This line returns cold refrigerant gas from a valve set to the compressor below it, at the rear of a kiosk. 300 a year.

Datum: the bottom of the compressor's socket, which faces rearward.

- Both sockets take 9.5 mm pipe, 8 mm deep, for brazing.
- The valve set's socket also faces rearward. Its bottom is 908 mm higher and 236 mm further forward, in the same upright plane.
- The riser is clipped to a flat rail whose face is 23.5 mm behind the datum. The rear panel is 52 mm behind the datum.
- The pipe wears insulation 22 mm across, which lies against the rail.
- 25 bar, down to -20 °C, with compressor vibration.

Insulation of 22 mm against the rail puts the riser's axis 34.5 mm behind the datum and leaves 6.5 mm to the panel. The pipe therefore goes back 34.5 mm, up 908 mm and forward 270.5 mm: two bends in one plane.

The lower bend is the tight one. With 19 mm radius, twice the diameter, 7.5 mm of straight pipe remain outside the socket for the torch. A radius of 27 mm would already run into it.

Copper brazes readily and bends without joints, so only the two socket ends can leak. The wall is 0.7 mm; 25 bar stresses it to 2.5 x 4.05 / 0.7 = 14 MPa.

The part in FreeCAD (millimetres):

```python
"""Suction pipe."""

import math

import FreeCAD as App
import Part
from FreeCAD import Vector

SKIN = 1.5
REAR_HOOP_Y = 810  # its front face
BASE_Z = 152
CLIP_BAND = 2.3
UNIT_AT = (-180, 610)
UNIT_STUBS = {"liquid": (115, 60), "hot gas": (88, 130), "suction": (58, 170)}
PIPE_FROM, PIPE_R, SMALL_PIPE, LARGE_PIPE, PIPE_WALL, SLEEVE_D = 788, 19, 6.35, 9.5, 0.7, 22
PIPE_RAIL_Y = REAR_HOOP_Y + SKIN
VALVES, VALVE_PORT_Z, VALVE_SOCKET = (-138, -51.5, 360, 560), (1160, 1190, 1230), 8
STUB = {name: (UNIT_AT[0] + y, BASE_Z + z) for name, (y, z) in UNIT_STUBS.items()}
PIPE_D = dict(zip(STUB, (SMALL_PIPE, SMALL_PIPE, SLEEVE_D)))
PIPE_Y = {name: PIPE_RAIL_Y + off + d / 2 for (name, d), off in zip(PIPE_D.items(), (CLIP_BAND, CLIP_BAND, 0))}  # the sleeve lies on the rail
PIPES = {name: [(x, PIPE_FROM, z), (x, PIPE_Y[name], z), (x, PIPE_Y[name], top), (x, VALVES[3] - VALVE_SOCKET, top)] for name, (x, z), top in zip(STUB, STUB.values(), VALVE_PORT_Z)}


def pipe(points, d, r, wall=0):
    points = [Vector(*p) for p in points]
    edges = []
    start = points[0]
    for before, corner, after in zip(points, points[1:], points[2:]):
        a = (corner - before).normalize()
        b = (after - corner).normalize()
        half = a.getAngle(b) / 2
        bend_from = corner - a * (r * math.tan(half))
        bend_to = corner + b * (r * math.tan(half))
        middle = corner + (b - a).normalize() * (r / math.cos(half) - r)
        edges.append(Part.LineSegment(start, bend_from).toShape())
        edges.append(Part.Arc(bend_from, middle, bend_to).toShape())
        start = bend_to
    edges.append(Part.LineSegment(start, points[-1]).toShape())
    path = Part.Wire(edges)

    def sweep(radius):
        section = Part.Wire([Part.makeCircle(radius, points[0], points[1] - points[0])])
        return path.makePipeShell([section], True, False)

    solid = sweep(d / 2)
    if wall:
        solid = solid.cut(sweep(d / 2 - wall))
    return solid


def from_start(points):
    return [tuple(a - b for a, b in zip(p, points[0])) for p in points]


points = from_start(PIPES["suction"])
d = LARGE_PIPE
r = PIPE_R

result = pipe(points, d, r, PIPE_WALL)
Part.show(result)
```
